Five motor leads must get past a spinning rotor to the driver board, and their two plugs must stand firm so that the board can be pushed on. 1,000 a year; any tooling must stay simple.

Heights z are from the output face, y is outward. The rotor is 108 mm across and reaches from z 10.5 to z 31.3. The case leaves a passage 24 mm wide with corners of 5.5 mm radius, from y 15 to 58, up to z 38, then a slot 21.5 × 8.1 mm at y 27.3 through its rear wall, which ends at z 40 and carries a ring up to z 42. The front plate has a groove with its floor at z 5. Countersunk 2.2 × 6 mm screws can come from the front at (±9.5, 51) and from the rear at (±7, 20).

Three leads are 1.6 mm thick, two 0.8 mm; they arrive along the groove. The plugs' bases are 11.5 × 5.2 mm at x -3.5, z 37, and 5.9 × 4.5 mm at x 6.5, z 40. The winding may reach 110 °C.

An angled channel does it: up beside the rotor, then inward above it. The channel is open toward the case wall and upward, so finished leads with their plugs on are laid in rather than threaded through. Its bends are rounded.

The upright's inner face is at y 55, 1 mm from the rotor, with a 1 mm web before the leads. The arm is 1.5 mm thick and starts at z 32.7, 1.4 mm above the rotor.

At the end of the arm, a head of 21.2 mm width rises through the case's slot. It has a pocket for each plug, 0.3 mm loose for soft potting, and wells below for the leads.

Two toes at the foot and two bosses by the head have 1.8 mm holes for thread-forming screws, so no inserts are needed.

Everything draws in one direction, the tall walls with 0.6° of draft; the mould is two halves without slides. Glass-filled PBT stands the heat and insulates; it must be the V-0 grade, as the plain one is not flame retardant.

The part in build123d (millimetres):

```python
"""Lead guard. Carries the leads past the rotor and holds their plugs; with it the motor is wired before the housing goes on."""

from math import radians, tan
from build123d import *

LEAD = 0.3  # lead-in chamfer of seats and spigots
PLAY = 0.1
BODY_H = 37
Z_FRONT = 3  # the output face stands 3 proud of the case's front
Z_REAR = Z_FRONT + BODY_H
WAY_W = 24
WAY_R = 5.5
Z_WAY = 38
Z_FLOOR = 7.5
FLOOR_WAY_DEPTH = 2.5
STANDOFF_H = 8
Z_BOARD = Z_REAR + STANDOFF_H
PHASE_D = 1.6
HEAD_Y, MOTOR_X, NTC_X = 27.3, -3.5, 6.5
MOTOR_SHELL = (11.5, 5.2, 7.7)
MOTOR_BASE_H = 3
NTC_SHELL = (5.9, 4.5, 6)
NTC_BASE_H = 1.7
MATE_GAP = 0.3
Z_MOTOR_PLUG = Z_BOARD - MOTOR_SHELL[2] - MATE_GAP - MOTOR_BASE_H
Z_NTC_PLUG = Z_BOARD - NTC_SHELL[2] - MATE_GAP - NTC_BASE_H
GUARD_Y, GUARD_T, GUARD_BACK, GUARD_INNER_R, GUARD_FILLET, DRAFT = 55, 1, 57.8, 1.8, 0.4, 0.6  # 1 clear of the rotor
GUARD_W, TRAY_W, RAIL_T, FLARE_Y = 14.4, 22.2, 1.9, (35, 47)  # at the height of the foot; the rails narrow upward
Z_GUARD, Z_SKIRT, Z_ARM, ARM_T, Z_HEAD = Z_FLOOR - FLOOR_WAY_DEPTH, 9.3, 32.7, 1.5, 41.6
HEAD_SIZE = (21.2, 7.8)
HEAD_R = 1.5
PLUG_PLAY = 0.3
GUARD_PILOT_D = 1.8
GUARD_BOSS_D = 5
TOE_H = 4.5
HEAD_SCREW_AT, FOOT_SCREW_AT = (7, 20), (9.5, 51)
TOE = [(7.3, 48.6), (11.7, 48.6), (11.7, 53.5), (9.5, 56.6), (6.5, 57.5), (6.5, 55.5), (7.3, 55.5)]
LEAD_BEND = 3.1  # the leads' bends have a radius of so many diameters
HEAD_SCREWS, FOOT_SCREWS = ([(-x, y), (x, y)] for x, y in (HEAD_SCREW_AT, FOOT_SCREW_AT))


def lean(height):
    return height * tan(radians(DRAFT))


def guard_plan(inset, y0, y1):
    """The guard from above: a wide tray at the plugs, narrow where it runs down the wall."""
    side = [(TRAY_W / 2 - inset, y0), (TRAY_W / 2 - inset, FLARE_Y[0]), (GUARD_W / 2 - inset, FLARE_Y[1]), (GUARD_W / 2 - inset, y1)]
    return Face(Wire.make_polygon(side + [(-x, y) for x, y in reversed(side)]))


def guard_hull():
    with BuildPart(mode=Mode.PRIVATE) as hull:
        extrude(Pos(Z=Z_GUARD) * guard_plan(0, HEAD_Y - HEAD_SIZE[1] / 2 - 0.5, GUARD_BACK), Z_WAY - Z_GUARD, taper=DRAFT)
    return hull.part


def rotor_room():
    """What the guard leaves free for the rotor."""
    with BuildPart(mode=Mode.PRIVATE) as room:
        with BuildSketch(Plane.YZ) as side:
            Polygon((0, Z_GUARD), (GUARD_Y + lean(Z_ARM - Z_GUARD), Z_GUARD), (GUARD_Y, Z_ARM), (0, Z_ARM), align=None)
            fillet(side.vertices().group_by(Axis.Y)[-1].sort_by(Axis.X)[-1], GUARD_INNER_R)
        extrude(amount=TRAY_W, both=True)
    return room.part


def lead_channel():
    """Open to the wall and upward, so that the leads are laid in, and round wherever they bend."""
    y, z, far = GUARD_Y + GUARD_T, Z_ARM + ARM_T, GUARD_BACK + 2
    with BuildPart(mode=Mode.PRIVATE) as channel:
        with BuildSketch(Plane.YZ) as side:
            Polygon((0, z), (y, z), (y + lean(z - Z_SKIRT), Z_SKIRT), (GUARD_Y, Z_SKIRT), (GUARD_Y, Z_GUARD), (far, Z_GUARD), (far, Z_HEAD), (0, Z_HEAD), align=None)
            for height, radius in ((z, (LEAD_BEND - 0.7) * PHASE_D), (Z_SKIRT, 0.7 * GUARD_T)):
                fillet(side.vertices().filter_by_position(Axis.Y, height - 0.01, height + 0.01).sort_by(Axis.X)[-1], radius)
        extrude(amount=TRAY_W, both=True)
        extrude(Pos(Z=Z_HEAD) * guard_plan(RAIL_T - lean(Z_HEAD - Z_GUARD), HEAD_Y + HEAD_SIZE[1] / 2, far), Z_GUARD - Z_HEAD, taper=DRAFT, mode=Mode.INTERSECT)
        floor = channel.edges().filter_by_position(Axis.Z, Z_SKIRT + 0.01, z + 0.01)
        fillet([e for e in floor if abs(e.center().X) > 1 and e.center().Y < GUARD_BACK], GUARD_FILLET)
    return channel.part


def foot_gate():
    """The opening between the rails' ends, where the leads come in from the winding."""
    with BuildPart(mode=Mode.PRIVATE) as gate:
        with BuildSketch(Plane.XY.offset(Z_GUARD)), Locations((0, GUARD_Y)):
            Rectangle(GUARD_W - 2 * RAIL_T + 0.5, WAY_W / 2)
        extrude(amount=Z_SKIRT - Z_GUARD, taper=DRAFT)
    return gate.part


def plug_well(x, width):
    """The room under a plug for its leads, open to the channel."""
    with BuildPart(mode=Mode.PRIVATE) as well:
        with BuildSketch(Plane.XY.offset(Z_HEAD)), Locations((x, HEAD_Y - 2)):
            Rectangle(width, HEAD_SIZE[1], align=(Align.CENTER, Align.MIN))
        extrude(amount=Z_ARM + ARM_T - Z_HEAD, taper=DRAFT)
        fillet([e for e in well.edges() if e.center().Z < Z_HEAD - 1], GUARD_FILLET)
    return well.part


PLUG_SEATS = [(MOTOR_X, MOTOR_SHELL, Z_MOTOR_PLUG), (NTC_X, NTC_SHELL, Z_NTC_PLUG)]
LEDGE = 0.9  # under each end of a plug

x, y = HEAD_SCREW_AT
with BuildPart() as guard:
    add(guard_hull())
    fillet(guard.edges().group_by(Axis.Z)[-1].sort_by(Axis.Y)[-1], WAY_R)
    add([rotor_room(), lead_channel(), foot_gate()], mode=Mode.SUBTRACT)
    with BuildSketch(Plane.XY.offset(Z_WAY)), Locations((0, HEAD_Y - PLAY)):  # head
        RectangleRounded(HEAD_SIZE[0], HEAD_SIZE[1] - 2 * PLAY, HEAD_R)
    extrude(amount=Z_HEAD - Z_WAY, taper=DRAFT)
    chamfer(guard.edges().group_by(Axis.Z)[-1], LEAD)
    with BuildSketch(Plane.XY.offset(Z_ARM)):  # shelf under the head's bosses
        with Locations((0, y)):
            SlotCenterToCenter(2 * x, GUARD_BOSS_D + 3 * GUARD_FILLET)
            Rectangle(2 * x + GUARD_BOSS_D + 3 * GUARD_FILLET, HEAD_Y - y, align=(Align.CENTER, Align.MIN))
    extrude(amount=ARM_T)
    with BuildSketch(Plane.XY.offset(Z_ARM + ARM_T)), Locations(*HEAD_SCREWS):
        Circle(GUARD_BOSS_D / 2)
    extrude(amount=Z_WAY - Z_ARM - ARM_T, taper=DRAFT)
    fillet([e for e in guard.edges() if e.is_closed and e.center().Z < Z_WAY - 1], GUARD_FILLET)
    with BuildSketch(Plane.XY.offset(Z_ARM + ARM_T)), Locations(*HEAD_SCREWS):  # a rib ties each boss to the head
        Rectangle(ARM_T, HEAD_Y - HEAD_SIZE[1] / 2 - y, align=(Align.CENTER, Align.MIN))
    extrude(amount=Z_WAY - Z_ARM - ARM_T, taper=DRAFT)
    with BuildSketch(Plane.XY.offset(Z_GUARD)) as toes:
        Polygon(*TOE, align=None)
        fillet(toes.vertices().group_by(Axis.Y)[0], HEAD_R)
        mirror(about=Plane.YZ)
    extrude(amount=TOE_H, dir=(0, 0, 1), taper=DRAFT)
    for x, (length, width, _), z in PLUG_SEATS:
        with BuildSketch(Plane.XY.offset(Z_HEAD)), Locations((x, HEAD_Y)):
            RectangleRounded(length + 2 * PLUG_PLAY, width + 2 * PLUG_PLAY, PLUG_PLAY)
        extrude(amount=z - Z_HEAD, taper=DRAFT, mode=Mode.SUBTRACT)
        add(plug_well(x, length - 2 * LEDGE), mode=Mode.SUBTRACT)
    with Locations(*HEAD_SCREWS, *FOOT_SCREWS):
        Hole(GUARD_PILOT_D / 2)

result = guard.part
```
